A robot arm's plastic cover has an opening in its top, which runs on as a slot down its rear wall. One piece must close both from inside and carry the connectors; 3,000 a year. Places count from the elbow axis with x forward, depths from the underside of the cover's top. The opening spans x = -26 to 96 and y = ±24, and the slot is up to 37 mm wide and ends 133.5 deep. The rear wall's inner face starts at x = -45 and leans out 10° as it goes down. Cover screws, M4, come through at (-26, ±29.5) and (93, ±29.5); the front pair goes on into a bracket with threads, the rear pair finds none. Two lugs with M4 threads stand inside the rear wall at y = ±11, 126.5 deep. Aboard go an M32 conduit fitting on the axis, a 15-pin D-sub socket at x = 37, and four M12 fittings at (65, -11), (86, -11), (86, 12) and (65, 12). A plug is pushed in with 50 N.

The two openings meet at the rear edge, so one strip with a single bend covers both. It is 2 mm DC01, laser-cut and zinc plated. The top is 132 x 70 mm and overlaps the opening on every side. The leg is 44 mm wide, follows the wall's 10° lean, and has two 4.5 mm holes for the screws into the lugs.

Press nuts at the rear take the cover screws that find no thread below. Their centres lie 5.5 mm from the plate's side edges, 1.4 less than the 6.9 mm that M4 press nuts need beside a free edge, and a plate so much wider there would touch the cover's side walls. Left free, the edge would bulge and the nuts would hold less, so the press tool has a stop that holds the sheet's edge while they go in. The front pair passes through to the bracket.

The section is weakest across the D-sub cut-out, where 33 mm of width remains. With 50 N there, and 119 mm between the screw lines, the moment is 50 × 63 × 56 / 119 = 1,480 N mm. The stress is 1,480 / (33.3 × 2² / 6) = 67 MPa, about half of what DC01 bears.

CAD program (FreeCAD, mm):

```python
"""Connector plate. Closes the cover's top and rear openings from inside, and carries the conduit, tool socket, button and air fittings.

x and y count from the elbow axis, and z from the underside of the robot's pedestal: the underside of the cover's top lies at z = 400.5.
"""

import math
import FreeCAD as App
import Part
from FreeCAD import Vector

CLEAR = {2.5: 2.9, 3: 3.4, 4: 4.5, 5: 5.5, 6: 6.6, 8: 9}
CLINCH = {3: dict(hole=4.2, body=6.3, high=1.5), 4: dict(hole=5.4, body=7.9, high=2)}  # self-clinching nuts
HEAVY_SHEET = 2
TOP = 403
DSUB_15 = dict(shell=24.7, rear=27.5, cut=28.8, screws=33.3, flange=39.2)
DSUB_CUT_W = 11.4
TAIL = -75
LEDGE = 263
COVER_WALL = 2.5
TAIL_LEAN = 10
SLOT_HALF = 17
TOP_SCREWS_X, TOP_SCREW_Y, PLATE_HALF = (-26, 93), 29.5, 35
LUG_Y, LUG_Z = 11, 274


def tan(degrees):
    return math.tan(math.radians(degrees))


def both_sides(*points):
    return [(x, side * y) for x, y in points for side in (-1, 1)]


def tail_x(z, inside=0):
    """The leaning rear face of the arm cover, or a face so far inside it."""
    return TAIL + 3 + (z - LEDGE) * tan(TAIL_LEAN) + inside / math.cos(math.radians(TAIL_LEAN))


PLATE_TOP = TOP - COVER_WALL
LUG_FACE = Vector(tail_x(LUG_Z, COVER_WALL + HEAVY_SHEET), 0, LUG_Z)
LUG_OUT = Vector(-1, 0, tan(TAIL_LEAN)).normalize()


def oblong(x0, x1, y0, y1, r, z, high):
    """A block with rounded upright edges."""
    block = Part.makeBox(x1 - x0, y1 - y0, high, Vector(x0, y0, z))
    return block.makeFillet(r, [e for e in block.Edges if e.BoundBox.XLength < 0.01 and e.BoundBox.YLength < 0.01])


def bent(points, t, half):
    """Bent sheet from its sharp section: points 1 and 4 are the outside and the inside of the bend, and the inside radius is t."""
    points = [Vector(x, 0, z) for x, z in points]
    section = Part.Face(Part.makePolygon(points + points[:1]))
    sheet = section.translated(Vector(0, -half, 0)).extrude(Vector(0, 2 * half, 0))
    for corner, r in ((points[4], t), (points[1], 2 * t)):
        sheet = sheet.makeFillet(r, [e for e in sheet.Edges if e.CenterOfMass.distanceToPoint(corner) < 0.01])
    return sheet


def drill(points, d, depth, way=Vector(0, 0, -1)):
    """Cutters for holes that start at the points."""
    return [Part.makeCylinder(d / 2, depth, p, way) for p in points]


def on_top(points):
    return [Vector(x, y, PLATE_TOP) for x, y in points]


def dsub_cutout(s, x, z, high):
    """Passes a socket's rear shell, and runs out to its two posts."""
    shell = oblong(x - DSUB_CUT_W / 2, x + DSUB_CUT_W / 2, -s["cut"] / 2, s["cut"] / 2, 2, z, high)
    r, y = CLEAR[3] / 2, s["screws"] / 2
    slot = Part.Wire([
        Part.Arc(Vector(x + r, y, z), Vector(x, y + r, z), Vector(x - r, y, z)).toShape(),
        Part.LineSegment(Vector(x - r, y, z), Vector(x - r, -y, z)).toShape(),
        Part.Arc(Vector(x - r, -y, z), Vector(x, -y - r, z), Vector(x + r, -y, z)).toShape(),
        Part.LineSegment(Vector(x + r, -y, z), Vector(x + r, y, z)).toShape(),
    ])
    return shell.fuse(Part.Face(slot).extrude(Vector(0, 0, high))).removeSplitter()


TOOL_PORT_X, BUTTON_AT, ARM_AIR = 37, (65, 12), [(65, -11), (86, -11), (86, 12)]

t, low = HEAVY_SHEET, LUG_Z - 8
lean = math.radians(TAIL_LEAN)
low_x = tail_x(low, COVER_WALL)

plate = bent([
    (0, PLATE_TOP),
    (tail_x(PLATE_TOP, COVER_WALL), PLATE_TOP),
    (low_x, low),
    (low_x + t * math.cos(lean), low - t * math.sin(lean)),
    (tail_x(PLATE_TOP - t, COVER_WALL + t), PLATE_TOP - t),
    (0, PLATE_TOP - t),
], t, SLOT_HALF + 5)
plate = plate.fuse(oblong(TOP_SCREWS_X[0] - 7, TOP_SCREWS_X[1] + 6, -PLATE_HALF, PLATE_HALF, 5, PLATE_TOP - t, t)).removeSplitter()
plate = plate.cut(dsub_cutout(DSUB_15, TOOL_PORT_X, PLATE_TOP - t, t))

holes = drill(on_top([(0, 0)]), 32.4, t)  # M32 conduit fitting
holes += drill(on_top(ARM_AIR + [BUTTON_AT]), 12.3, t)
holes += drill(on_top(both_sides((TOP_SCREWS_X[0], TOP_SCREW_Y))), CLINCH[4]["hole"], t)  # the press tool holds the sheet's edge while these nuts go in
holes += drill(on_top(both_sides((TOP_SCREWS_X[1], TOP_SCREW_Y))), CLEAR[4], t)
holes += drill([LUG_FACE + LUG_OUT * (t + 1) + Vector(0, y, 0) for y in (-LUG_Y, LUG_Y)], CLEAR[4], t + 2, LUG_OUT * -1)
plate = plate.cut(holes).removeSplitter()

result = plate
Part.show(result)
```
